The left shin and foot of a wheeled toy robot are one hollow shell, split on the leg's middle plane; this is the half toward the other leg, 100,000 a year. With heights from the floor and lengths from the knee axis at 98.5 mm, the thigh's 25.2 mm wide tongue swings 12 degrees each way on a pivot in its 9.1 mm bore, and a link, 20.4 mm wide, hangs on a 5 × 40 mm steel pin 12.2 mm behind the knee with up to 565 N. The wheel drive's 18.4 mm wide box runs from 44.8 mm ahead to 4.4 mm behind and carries the robot's 11 N by a tenon on each end, 10 mm high, 4.4 mm thick, 3 mm long and centred at 24.15 mm height, with two 0.8 mm motor leads leaving at the rear, at 32.75 mm height; its 28 × 7 mm wheels stand 30 mm ahead at 14 mm height, each from 12.6 to 19.6 mm off the middle plane; a knee guard fills the shin's front between 60.8 and 103.2 mm height, and a 5.3 mm hole in it takes a pin of the shell 12 mm ahead, at 72 mm height; the sole clamps the foot in 4 mm gaps 58 mm ahead and 46 mm behind, at 9.5 mm height.

Pivot, pin and clamping screws all run across the leg, so splitting it on the middle plane lets the mould form them without slides. The shell is white ABS with 2 mm walls.

The knee pivot is an 8.6 mm stub moulded on the shell, with a screw down its middle. The screw pulls the halves together exactly where the thigh loads them. The slot for the tongue leaves 0.4 mm on its side. The pivot also takes the link's 565 N back, and a bare stub is too weak for that: half of it, 8.8 mm from the wall, would bend the stub's hollow root with 38 MPa, where ABS yields at about 40, and load the 2 mm wall round the root harder still. So two 1.5 mm webs, 7 mm apart between their middles, run along the wall through the stub, from 17 mm above the knee axis to 17 mm below it, and rise to 13.1 mm from the middle plane, 0.5 mm short of the tongue. With 25 mm of the wall they have a section modulus of 79 mm³. Half of the 2,490 N mm goes each way along them, which makes 16 MPa, and the direct pull adds 2, so they take the load at about 18 MPa. On a 2 mm wall they may leave faint sink marks, which face the other leg. The other half needs the same two webs, and its designer is asked for them.

The link's pin is pressed into a bore 0.06 mm under size, in a boss tied to the wall by a rib. Half of 565 N on about 6.4 mm of 5 mm pin is 9 MPa, low for ABS.

A 1.5 mm rib stands at each end of the drive's box, with a mouth for half the tenon. The ribs run 5 mm above the tenons, because there the robot rests on its wheels. A slot in the rear rib passes the leads. Lugs 2 mm thick, half of each clamping gap, reach down into the sole.

CAD program (FreeCAD, mm):

```python
"""Left shin inner. It lies on the leg's middle plane: Y is the height above the floor, and Z runs toward the other leg.
X starts at the knee axis and runs to the back, until the last step mirrors the part; in the result it runs to the front."""

import FreeCAD as App
import Part
from FreeCAD import Vector
import math

WALL = 2
DRAFT = 1
PIN_DRAFT = 0.6  # bosses, ribs and bores
SHUT_OFF = 3.2  # where steel shuts on steel
PLAY = 0.2  # between mouldings
FAR = 60  # beyond the deepest shell
PILOT_D, PILOT_DEEP, CLEAR_D = 1.8, 18, 2.6
BOSS_D, SPIGOT_H = 4.8, 0.8  # the boss's tip is the pilot that locates the other half
WELL_D, WELL_BOSS_D, WELL_FLOOR = 4.9, 7.4, 2.4
ROUND_BOW = ((1, 0), (1, 0.45), (0.765, 0.9), (0.295, 1.2))  # control points of a quarter ellipse
SECTIONS = 20
UP = Vector(0, 0, 1)
SEAM = math.degrees(math.atan2(0.8, 0.6))  # turns the seams of round faces clear of the ribs


def both(half):
    """A symmetric outline from its +X half."""
    return [*half, *((-x, y) for x, y in reversed(half) if x)]


def oblong(x0, x1, y0, y1):
    return [(x0, y0), (x1, y0), (x1, y1), (x0, y1)]


LINK_OFFSET = 12.2
LINK_PIN_D = 5
LINK_PIN_L = 40
LINK_HALF = 3
MODULE = 0.5
WORM_PLAY = 0.05
SHIFT = 0.3  # profile shift, in modules: it brings the worm wheel 0.15 mm nearer to the worm
WHEEL_TEETH = 30
PINION_TEETH = 10
OUTPUT_TEETH = 36
WORM_PITCH_D = 5
MOTOR_AT = (5.5, -12.8)
WORM_REACH = 9  # from the motor's face to the worm wheel
PRESS = 0.06
CASE_END = 24.6
CASE_HALF = 9.2
TENON_Y = -4.2
TENON_W = 10
TENON_HALF = 2.2
KNEE = (0, 98.5)
KNEE_R = 18.7
KNEE_HALF = 26
TONGUE_HALF = 12.6
CAP_R, CAP_DEEP = 10.7, 2.6
CALF_ROWS = [(56, -22, 29, 25.5, 0.25), (68, -21, 30, 25, 0.3), (79, -19, 28, 23.5, 0.3), (88, -14, 23, 20, 0.3)]
CALF_RIDGE, CALF_RIDGE_HALF = [(12, 52), (27, 55), (32, 62), (33.3, 74), (31.5, 83), (28, 89), (32, 94), (33.5, 101), (32, 106.5), (12, 106.5)], 10.2
ANKLE, ANKLE_R = (1, 47.5), 32.4
SOLE_TOP = 17
FOOT_ROWS = [(15.5, -65.2, 47, 34.1, 0.42), (24, -62, 44, 33.4, 0.35), (35, -56, 41.5, 31, 0.22), (45, -48.5, 37.8, 26.5, 0.08), (53, -40, 31, 19.5, 0), (59.5, -27, 20, 10, 0)]
HEEL_ROWS = [(15.5, -4.8, 49.3, 34.3, 0.42), (22, -3, 46.5, 33.8, 0.45), (31, 0, 40.5, 32.2, 0.55), (39, 3, 35, 30, 0.6), (44.5, 6, 30, 28, 0.6)]  # the heel block
INSTEP_STRIP_HALF = 10.5
ARCH, ARCH_HALF, ARCH_LEAN = (1.5, 20), 31.2, 12  # the flat waist in each side of the foot, which leans in toward the ankle
KNEE_GUARD_ROWS = [(60, -27.6, 9.4, 10.8), (65, -32, 9.4, 11.8), (70, -35.3, 9.5, 12.4), (77, -38.2, 9.6, 13.2), (86, -39.6, 9.8, 14.6), (95, -39, 9.9, 16), (104, -37, 10, 16.6)]
KNEE_GUARD_CREASE = -26
KNEE_GUARD_BACK = -5
KNEE_GUARD_SIDE = [(-45, 60.8), (0, 60.8), (0, 103.2), (-20.7, 103), (-23.7, 99.3), (-36.5, 98.3), (-39.6, 95.9), (-45, 90)]  # it rises to a horn on each side of the knee
WING_ROWS = [(64, -25, 11, -19, 12.4), (71, -25.5, 12, -18, 13.6), (78, -25.5, 13, -17, 15.8), (84, -25, 14.3, -15.5, 19), (89, -24.5, 15.5, -14.5, 22.6), (96, -24, 16.5, -14, 27)]
WING_TOP = [(55, -5), (98, -5), (95, 16), (89.5, 22), (55, 32)]
KNEE_STUB_D = 8.6
KNEE_WEB_AT, KNEE_WEB_T, KNEE_WEB_REACH = 3.5, 1.5, 17  # webs through the stub, whose root would yield without them under the link's 565 N
GUARD_PIN = (-12, 72)
SHIN_SCREWS = [(-29.3, 51), (25, 70), (33, 25)]
SOLE_SCREWS, LUG_HALF = [(-58, 9.5), (46, 9.5)], 2
WHEEL_AT = (-30, 14)
WHEEL_D = 28
WHEEL_W = 7
WHEEL_IN = 12.6
CRADLE_LIP, CRADLE_SLOT = 5, 2.4  # over each tenon of a foot drive, where the robot rests on its wheels; the slot passes the motor's leads


def tan(angle):
    return math.tan(math.radians(angle))


def polar(radius, angle, centre=(0, 0)):
    return centre[0] + radius * math.cos(math.radians(angle)), centre[1] + radius * math.sin(math.radians(angle))


def inset(points, t):
    """The polygon with every side moved in by t."""
    ring = [Vector(*p) for p in points]
    turn = math.copysign(1, sum(a.cross(b).z for a, b in zip(ring, ring[1:] + ring[:1])))
    normals = [Vector(0, 0, turn).cross(b - a).normalize() for a, b in zip(ring, ring[1:] + ring[:1])]
    return [p + (m + n) * (t / (1 + m.dot(n))) for p, m, n in zip(ring, normals[-1:] + normals, normals)]


def polygon(points):
    return Part.makePolygon([*points, points[0]])


def foot_of(t):
    """A room reaches a little past the parting plane."""
    return -0.5 if t > 0 else 0


def block(points, top, t=0, bevel=0, base=None, draft=DRAFT):
    """A drafted pad on an outline, less t all round, with a bevelled top edge."""
    base, top, bevel = foot_of(t) if base is None else base, top - t, max(bevel - 0.6 * t, 0)
    levels = [(base, 0), (top - bevel, 0), (top, bevel)] if bevel else [(base, 0), (top, 0)]
    rims = []
    for z, extra in levels:
        lean = t + extra + (z - max(base, 0)) * tan(draft)
        rims.append(polygon([p + Vector(0, 0, z) for p in inset(points, lean)]))
    return Part.makeLoft(rims, True, True)


def rib(points, tip=0, top=FAR):
    """A rib that grows from its tip toward the shell."""
    return block(points, top, base=tip, draft=-PIN_DRAFT)


def notch(points, depth, draft=DRAFT):
    """An opening in the rim of a half shell."""
    return block(points, depth, base=-2, draft=draft)


def wedge(profile, t=0):
    """A side profile of (height, depth), run right across."""
    return Part.Face(polygon([Vector(-FAR, p.x, p.y) for p in inset(profile, t)])).extrude(Vector(2 * FAR, 0, 0))


def peg(at, d, z0, z1, draft=0):
    """A round pin along Z, d across at z0; with draft it narrows toward z1."""
    start, length = Vector(*at, z0), z1 - z0
    if draft:
        pin = Part.makeCone(d / 2, d / 2 - length * tan(draft), length, start)
    else:
        pin = Part.makeCylinder(d / 2, length, start)
    return pin.rotated(start, UP, SEAM)


def turned(profile, at=(0, 0)):
    """A profile of (radius, length) revolved about Z."""
    face = Part.Face(polygon([Vector(r, 0, z) for r, z in profile]))
    return face.revolve(Vector(0, 0, 0), UP, 360).translated(Vector(*at, 0))


def ball(at, radius):
    centre = Vector(*at, 0)
    return Part.makeSphere(radius, centre).rotated(centre, UP, SEAM + 180)


def beyond(body, point, normal):
    """What lies on the normal's side of a plane."""
    rest = Part.makeBox(400, 400, 200, Vector(-200, -200, -200))
    rest.Placement = App.Placement(point, App.Rotation(UP, normal))
    return body.cut(rest)


def upper(solid, t=0):
    """What lies on the mould's side of the parting plane."""
    return beyond(solid, Vector(0, 0, foot_of(t)), UP)


def row_at(rows, s):
    """The row at s, on curves through the given rows that never overshoot them."""
    rates = [[(v - u) / (b[0] - a[0]) for u, v in zip(a, b)] for a, b in zip(rows, rows[1:])]
    slopes = [rates[0], *([2 * p * q / (p + q) if p * q > 0 else 0 for p, q in zip(a, b)] for a, b in zip(rates, rates[1:])), rates[-1]]
    k = sum(s > row[0] for row in rows[1:-1])
    step = rows[k + 1][0] - rows[k][0]
    f = (s - rows[k][0]) / step
    return [(1 + 2 * f) * (1 - f) ** 2 * a + f * (1 - f) ** 2 * step * p + f * f * (3 - 2 * f) * b + f * f * (f - 1) * step * q
            for a, b, p, q in zip(rows[k], rows[k + 1], slopes[k], slopes[k + 1])]


def bow(s, x0, x1, depth, full, tilt):
    """One section of a hull: an arch from x0 to x1; full is 0 for an ellipse and 1 for nearly square."""
    quarter = [(u + (1 - u) * full, v + (1.2 - v) * full * bool(v)) for u, v in ROUND_BOW]
    crown = sum(math.comb(7, k) * v for k, (u, v) in enumerate(quarter)) / 64
    points = []
    for u, v in both(quarter):
        rise = (depth + 1) * v / crown
        points.append(Vector((x0 + x1) / 2 + u * ((x1 - x0) / 2 - (rise - 1) * tan(DRAFT)), s + (rise - 1) * tilt, rise - 1))
    arch = Part.BezierCurve()
    arch.setPoles(points)
    return Part.Wire([arch.toShape(), Part.makeLine(points[-1], points[0])])


def hull(rows, t=0, coved=False):
    """A smooth half body along Y through rows (y, x0, x1, depth, full), less t all round, with drafted ends."""
    first, last = rows[0][0] + max(t, 0), rows[-1][0] - max(t, 0)
    sections = []
    for k in range(SECTIONS):
        s = first + (last - first) * k / (SECTIONS - 1)
        (_, x0, x1, depth, full), before, after = row_at(rows, s), row_at(rows, s - 0.5), row_at(rows, s + 0.5)
        less = [t * min(math.hypot(1, b - a), 2) for a, b in zip(before, after)]
        tilt = tan(DRAFT) * (first + last - 2 * s) / (last - first)
        sections.append(bow(s, x0 + less[1], x1 - less[2], depth - less[3], full, tilt))
    body = Part.makeLoft(sections, True, False, False, 8)
    if coved and t == WALL:  # a room's floor is rounded into its wall
        floor = min(body.Faces, key=lambda face: face.CenterOfMass.y)
        body = body.makeFillet(WALL / 2, [max(floor.Edges, key=lambda edge: edge.Length)])
    return upper(body, t)


def height_of(body, at):
    inside = body.common(Part.makeLine(Vector(*at, -5), Vector(*at, FAR)))
    return max((vertex.Z for vertex in inside.Vertexes), default=0)


def skin_of(bodies, t=0, recesses=()):
    """The bodies joined, on the mould's side of the parting plane."""
    skin = bodies[0].multiFuse(bodies[1:])
    if recesses:
        skin = skin.cut(recesses)
    return upper(skin, t).removeSplitter()


def bosses(spots, d=BOSS_D, tip=-1):
    """Screw bosses, which stand in a shell's room and grow toward its wall."""
    return [peg(at, d, tip, FAR, -PIN_DRAFT) for at in spots]


def pilots(spots, room):
    """Blind holes for tapping screws, cored down to the wall."""
    return [peg(at, PILOT_D + 0.1, -0.1, min(height_of(room, at) - 0.6, PILOT_DEEP), PIN_DRAFT) for at in spots]


def screw_wells(spots):
    """The well for the head, the clearance hole, and at the parting plane the seat for the other half's boss."""
    seat = [(BOSS_D / 2, -1), (BOSS_D / 2, SPIGOT_H), (CLEAR_D / 2, SPIGOT_H)]
    floor = WELL_FLOOR
    return [turned([(0, -1), *seat, (CLEAR_D / 2, floor), (WELL_D / 2, floor), (WELL_D / 2 + (FAR - floor) * tan(PIN_DRAFT), FAR), (0, FAR)], at) for at in spots]


def drum(at, radius, half, t, bevel=2):
    """A joint's housing, seen as a bevelled disc."""
    r, top = radius - t, half - t
    return turned([(0, -1), (r, -1), (r - top * tan(DRAFT), top - bevel), (r - top * tan(DRAFT) - bevel, top), (0, top)], at)


def cap_seat(at, half, t):
    return peg(at, 2 * (CAP_R + t), half - CAP_DEEP - t, FAR)


def lofted(section, rows, t=0, count=12):
    """A smooth body along Y through sections of its rows, whose corners stay creases; its ends are drafted."""
    first, last = rows[0][0] + t, rows[-1][0] - t
    wires = []
    for k in range(count):
        s = first + (last - first) * k / (count - 1)
        tilt = tan(DRAFT) * (first + last - 2 * s) / (last - first)
        edges = []
        for run in section(s, t):
            points = [Vector(p.x, s + p.y * tilt, p.y) for p in run]
            edges.append(Part.makeLine(*points) if len(points) == 2 else Part.Arc(*points).toShape())
        wires.append(Part.Wire(edges))
    return Part.makeLoft(wires, True, False, False, 8)


def runs(points, bowed=()):
    """The sides of a closed outline: straight from point to point, or an arc through each point in bowed."""
    ends = [k for k in range(len(points)) if k not in bowed]
    return [[*points, points[0]][a:b + 1] for a, b in zip(ends, [*ends[1:], len(points)])]


def arch_flat(t, half, lean):
    """The recess between toe and heel, half wide at the top of the sole."""
    normal = Vector(0, tan(lean), 1).normalize()
    recess = block(oblong(ARCH[0] - t, ARCH[1] + t, -5, 50), FAR, base=20, draft=-4)
    return beyond(recess, Vector(0, SOLE_TOP, half) - normal * t, normal)


def behind(x):
    return block(oblong(x, 100, -10, 100), FAR, base=-1, draft=0)


def shin_skin(t):
    foot = skin_of([hull(FOOT_ROWS, t, coved=True), hull(HEEL_ROWS, t, coved=True).common(behind(sum(ARCH) / 2))], t, [arch_flat(t + WALL + 0.3, ARCH_HALF - 0.3, ARCH_LEAN)])
    bodies = [foot, ball(ANKLE, ANKLE_R - t), hull(CALF_ROWS, t), drum(KNEE, KNEE_R, KNEE_HALF, t), block(CALF_RIDGE, CALF_RIDGE_HALF, t, bevel=2)]
    if not t:
        bodies.append(hull(FOOT_ROWS, -0.7).common(block(oblong(-70, -24, 20, 58), INSTEP_STRIP_HALF, base=-1)))
    return skin_of(bodies, t, [cap_seat(KNEE, KNEE_HALF, t)])


def guard_section(s, t):
    """A flat front, and a hollow cheek back to the crease."""
    _, front, nose, cheek = row_at(KNEE_GUARD_ROWS, s)
    crease = max(KNEE_GUARD_CREASE, front + 5)
    hollow = ((front + crease) / 2, (nose + cheek) / 2 - 0.1 * (cheek - nose))
    return runs(inset([(front - 0.6, -5), (front + 0.35, nose), hollow, (crease, cheek), (KNEE_GUARD_BACK - 1, cheek - 0.5), (KNEE_GUARD_BACK, -5)], 1.1 * t), [2])


def wing_section(s, t):
    _, root, low, tip, high = row_at(WING_ROWS, s)
    return runs(inset([(root - 0.5, -4), (root, low - 0.5), (tip, high), (tip + 2, high), (KNEE_GUARD_BACK - 2, low - 2), (KNEE_GUARD_BACK - 1.5, -4)], 1.2 * t))


def between_horns(t):
    """The tongue of the thigh passes here."""
    return block(oblong(-24.6 - t, 0, 99.1 - t, 110), TONGUE_HALF + 0.4 + t, base=-2, draft=-DRAFT)


def knee_guard_skin(t):
    bodies = [lofted(guard_section, KNEE_GUARD_ROWS, t).common(block(KNEE_GUARD_SIDE, KNEE_HALF, t, base=-1, draft=SHUT_OFF)),
              lofted(wing_section, WING_ROWS, t).common(wedge(WING_TOP, t))]
    return skin_of(bodies, t, [peg(KNEE, 2 * (KNEE_R + 0.1 + t), -2, FAR, -2.5), between_horns(t)])


LINK_FOOT = (KNEE[0] + LINK_OFFSET, KNEE[1])


def shin_openings():
    y, z = WHEEL_AT
    front, back = foot_drive_ends()
    link_way = notch(oblong(LINK_FOOT[0], KNEE[0] + KNEE_R + 0.35, KNEE[1] + 2.85, KNEE[1] + 10), LINK_HALF + 0.8, SHUT_OFF)
    return [peg(KNEE, 2 * KNEE_R + 3.2, -2, TONGUE_HALF + 0.4, SHUT_OFF), knee_guard_skin(-0.15), link_way,
            notch(oblong(front - 0.9, back + 0.9, z - 2, z + 6), CASE_HALF + 0.6, SHUT_OFF),
            notch(oblong(y - WHEEL_D / 2 - 1.8, y + WHEEL_D / 2 + 2.1, z - 2.5, z + 6.4), WHEEL_IN + WHEEL_W + 1.5, SHUT_OFF)]


def foot_drive_ends():
    middle = WHEEL_AT[0] + SECOND_GEAR[0]
    return middle - CASE_END, middle + CASE_END


def shin():
    room, floor = shin_skin(WALL), FOOT_ROWS[0][0]
    front, back = foot_drive_ends()
    tenon_z, lead_z = (WHEEL_AT[1] + SECOND_GEAR[1] - y for y in (TENON_Y, MOTOR_AT[1]))
    cradle_top = tenon_z + TENON_W / 2 + CRADLE_LIP
    lead_slot = notch(oblong(back - 1, back + 4, lead_z - CRADLE_SLOT / 2, cradle_top + 1), CRADLE_SLOT / 2)
    cradles = [rib(oblong(y0, y1, floor, cradle_top), -1) for y0, y1 in ((front - 1.9, front - 0.4), (back + 0.4, back + 1.9))]
    mouths = [notch(oblong(y0, y1, tenon_z - TENON_W / 2 - 0.1, tenon_z + TENON_W / 2 + 0.1), TENON_HALF + 0.05) for y0, y1 in ((front - 4, front + 1), (back - 1, back + 4))]
    pivots = [peg(KNEE, KNEE_STUB_D, -1, FAR, -PIN_DRAFT), *bosses([GUARD_PIN])]
    mouth = TONGUE_HALF + 0.5
    knee_webs = [rib(oblong(x - KNEE_WEB_T / 2, x + KNEE_WEB_T / 2, KNEE[1] - KNEE_WEB_REACH, KNEE[1] + KNEE_WEB_REACH), mouth) for x in (-KNEE_WEB_AT, KNEE_WEB_AT)]
    pin_seat = [*bosses([LINK_FOOT], LINK_PIN_D + 3.2, mouth), rib(oblong(LINK_FOOT[0], KNEE[0] + KNEE_R, KNEE[1] - 2, KNEE[1] + 2), mouth)]
    pin_bore = [peg(LINK_FOOT, LINK_PIN_D - PRESS, mouth - 0.1, LINK_PIN_L / 2 + PLAY), peg(LINK_FOOT, LINK_PIN_D + 1, mouth - 0.1, mouth + 0.6, 45)]
    spots = [KNEE, *SHIN_SCREWS]
    knee_slot, guard, *underside = shin_openings()
    # the pivots stand through the room and both openings
    hollow = room.cut([*bosses(SHIN_SCREWS, WELL_BOSS_D), *knee_webs, *pin_seat, *cradles])
    hollow = hollow.multiFuse([knee_slot, guard]).cut(pivots)
    half = shin_skin(0).cut(hollow)
    lugs = [block(oblong(y - 3.6, y + (4.5 if y < 0 else 2.6), z - 4, floor + 1), LUG_HALF) for y, z in SOLE_SCREWS]  # lugs that the sole's screws clamp
    half = half.multiFuse(lugs).removeSplitter()
    half = half.cut([*screw_wells(spots), *pilots([GUARD_PIN], room), *pin_bore, *underside, *mouths, lead_slot,
                     *(peg(at, CLEAR_D, -1, LUG_HALF + 1) for at in SOLE_SCREWS)])
    return half.removeSplitter()


def centres(teeth_a, teeth_b):
    return MODULE * (teeth_a + teeth_b) / 2


def bearing_to(a, b):
    return math.degrees(math.atan2(b[1] - a[1], b[0] - a[0]))


FIRST_GEAR = (MOTOR_AT[0] + WORM_REACH, MOTOR_AT[1] + (WORM_PITCH_D + MODULE * WHEEL_TEETH) / 2 - SHIFT * MODULE + WORM_PLAY)
SPAN, NEAR_LEG, FAR_LEG = math.hypot(*FIRST_GEAR), centres(PINION_TEETH, OUTPUT_TEETH), centres(PINION_TEETH, WHEEL_TEETH)
SECOND_GEAR = polar(NEAR_LEG, bearing_to((0, 0), FIRST_GEAR) + math.degrees(math.acos((SPAN**2 + NEAR_LEG**2 - FAR_LEG**2) / (2 * SPAN * NEAR_LEG))))
piece = shin()

result = piece.mirror(Vector(0, 0, 0), Vector(1, 0, 0))
Part.show(result)
```
